Two motor controllers sit in a shallow tray that is open downward, above a drone's winch. Close it from below.

Take the tray's middle as datum, x across and y rearward.

- Tray rim: 172 × 218 mm, corner radius 14 mm.
- Threads in the tray: M4 at (±79, −30) and (±79, 45).
- Cable bundles pass at (±62, 15), in rubber grommets made for 18 mm holes and thin sheet.
- The winch's head hangs from a force sensor in the tray and stands through your part: x ±42, y −32 to 65, with one screw head out to x 46 at y −27. It must never touch, or the load reading is false.
- A foam seal will be glued to your upper face round this head. It needs a flat border.

The part carries only itself and the seal. Spray comes from below and the sides. To change a controller, crews take off the winch and then your part. 4,000 a year.

Nothing loads this part, so flat 1.5 mm sheet is enough. I cut it by laser from 5052-H32 and powder coat it; no forming tool is needed.

The outline follows the tray's rim, 172 × 218 mm with 14 mm corners. Four 4.5 mm holes match the tray's threads.

The opening matters most. It runs from x −46 to 46 and y −37 to 71, which leaves 4 mm at the winch head's sides, 5 mm in front and about 6 mm behind. The soft seal bridges the gap. The screw head at y −27, though, would come flush with a straight edge, with no gap at all, and a touch makes the load reading false. So the opening has a notch there, out to x 48 and from y −33 to −21, which leaves at least 2 mm round the 7 mm head. The other side has the same notch: the sheet also fits its screws turned over, so the seal may be glued to either face.

Two 18 mm holes take the grommets. Between each hole and the opening 7 mm of flat metal remains for the seal's edge.

The screws sit on the long sides only, and the front edge stands 79 mm from the nearest pair, the rear edge 64 mm. Whether it lies tight enough against spray has to be tested.

The model, in FreeCAD:

```python
"""Tray cover."""

import FreeCAD as App
import Part
from FreeCAD import Vector

CLEAR = {2: 2.4, 3: 3.4, 4: 4.5, 5: 5.5, 6: 6.6, 8: 9, 10: 11}
BOTH = (1, -1)


def corners(x, y):
    return [(x, y), (-x, y), (-x, -y), (x, -y)]


def moved(points, x, y):
    return [(p[0] + x, p[1] + y) for p in points]


def mirrored(points):
    return [(way * p[0], p[1]) for way in BOTH for p in points]


def block(points, z0, z1, r):
    """An outline extruded from z0 to z1, its upright edges rounded by r."""
    wire = Part.makePolygon([Vector(x, y, z0) for x, y in points + points[:1]])
    solid = Part.Face(wire).extrude(Vector(0, 0, z1 - z0))
    upright = [e for e in solid.Edges if e.BoundBox.ZLength > (z1 - z0) / 2]
    return solid.makeFillet(r, upright)


def bores(d, z0, z1, spots):
    return [Part.makeCylinder(d / 2, z1 - z0, Vector(x, y, z0)) for x, y in spots]


TRAY_PLAN = corners(86, 109)
SENSOR_Y = 15
TRAY_COVER_SCREWS, TRAY_COVER_H, TRAY_DUCT = mirrored([(79, -30), (79, 45)]), 1.5, (62, SENSOR_Y)
TRAY_DUCT_D = 18
TRAY_OPENING = moved(corners(46, 54), 0, SENSOR_Y + 2)
HEAD_NOTCH = moved(corners(48, 6), 0, -27)  # clears the winch's screw head; on both sides, so that either face may lie up

part = block(TRAY_PLAN, 0, TRAY_COVER_H, 14)
for hole in bores(CLEAR[4], 0, TRAY_COVER_H, TRAY_COVER_SCREWS) + bores(TRAY_DUCT_D, 0, TRAY_COVER_H, mirrored([TRAY_DUCT])):
    part = part.cut(hole)
part = part.cut(block(TRAY_OPENING, 0, TRAY_COVER_H, 5))
part = part.cut(block(HEAD_NOTCH, 0, TRAY_COVER_H, 1))

result = part
Part.show(result)
```
